Many of these sheets, stacked 30 mm long, form the magnetic core of a 100 W servo motor's stator.
- Rotor: 22.2 mm across, ten magnet poles, up to 5,000 rpm, so the field alternates at up to 417 Hz.
- Winding: twelve coils, one to a tooth, wound by a needle from inside the bore. Each has 74 turns, 0.30 mm over the enamel, on a liner 0.15 mm thick.
- Housing: aluminium, bore 36.0 mm. It must grip the stack at up to 98 °C and is fitted at 150 °C.
- A pin 1.5 mm across stands 0.45 mm into that bore, at 90° from the across axis, and clocks the stack.
- Peak torque to hold: 0.95 N m.
- Motors a year: 50,000.

At 417 Hz eddy currents decide the material. I stamp it from 0.5 mm M400-50A with an insulating phosphate coat, sixty to a stack. That makes three million a year, which suits a progressive die.

The bore is 22.8 mm, for 0.3 mm of air round the rotor. The outside is 36.04 mm, so the housing grips it by 0.04 mm; at 150 °C the housing opens by about 0.10 mm and lets it in.

Teeth are 2.5 mm wide. Each tooth's flux divides into two halves in the yoke, so a yoke of 1.3 mm matches them. Slot mouths of 1.5 mm admit the needle, while shoes on the teeth hold the coils and spread the flux.

The pin's groove is 1.9 mm wide, narrower than a tooth, and lies on a tooth's centreline. There it cuts into the solid root of the tooth and spares the thin yoke behind the slots.

The part in build123d (millimetres):

```python
"""Stator lamination."""

from math import cos, radians, sin
from build123d import *

teeth, first_tooth = 12, 30
stator_d, stator_bore, shrink_fit = 36, 22.8, 0.04
sheet_t = 0.5
tooth_w, shoe_at, yoke_r, slot_mouth, slot_r = 2.5, 12.1, 16.7, 1.5, 0.5
key_groove_w, key_groove_depth, key_angle = 1.9, 0.55, 90
half_pitch = 180 / teeth


def polar(r, angle):
    return r * cos(radians(angle)), r * sin(radians(angle))


def both_sides(half):
    return half + [(x, -y) for x, y in reversed(half)]


def slot_outline(inset=0):
    """One slot about the x axis, from its mouth in the bore to its round bottom; inset moves the teeth's sides and the bottom inward."""
    along, across = Vector(*polar(1, half_pitch)), Vector(*polar(1, half_pitch - 90))
    under_shoe, in_yoke = (along * at + across * (tooth_w / 2 + inset) for at in (shoe_at, stator_d))
    lip_x = (shoe_at - slot_mouth / 2 * along.Y) / along.X
    with BuildSketch() as slot:
        Polygon(*reversed(both_sides([(stator_bore / 2 - 1, slot_mouth / 2), (lip_x, slot_mouth / 2), (under_shoe.X, under_shoe.Y), (in_yoke.X, in_yoke.Y)])), align=None)
        with Locations(Rot(0, 0, 180)):
            Circle(yoke_r - inset, mode=Mode.INTERSECT)
        fillet([v for v in slot.vertices() if v.X > shoe_at + 1 and abs(v.Y) > 1], slot_r - inset)
    return slot.sketch


def key_groove(play=0):
    """The one groove that runs along the whole stator, over the key pin."""
    with BuildSketch() as groove:
        with PolarLocations(stator_d / 2, 1, key_angle):
            RectangleRounded(2 * (key_groove_depth + play), key_groove_w + 2 * play, 0.25)
    return groove.sketch


def stator_section(outside, bore, play=0):
    with BuildSketch() as section:
        Circle(outside / 2)
        Circle(bore / 2, mode=Mode.SUBTRACT)
        slot, groove = slot_outline(), key_groove(play)
        with PolarLocations(0, teeth, first_tooth + half_pitch):
            add(slot, mode=Mode.SUBTRACT)
        add(groove, mode=Mode.SUBTRACT)
    return section.sketch


with BuildPart() as sheet:
    extrude(stator_section(stator_d + shrink_fit, stator_bore), sheet_t)

result = sheet.part
```
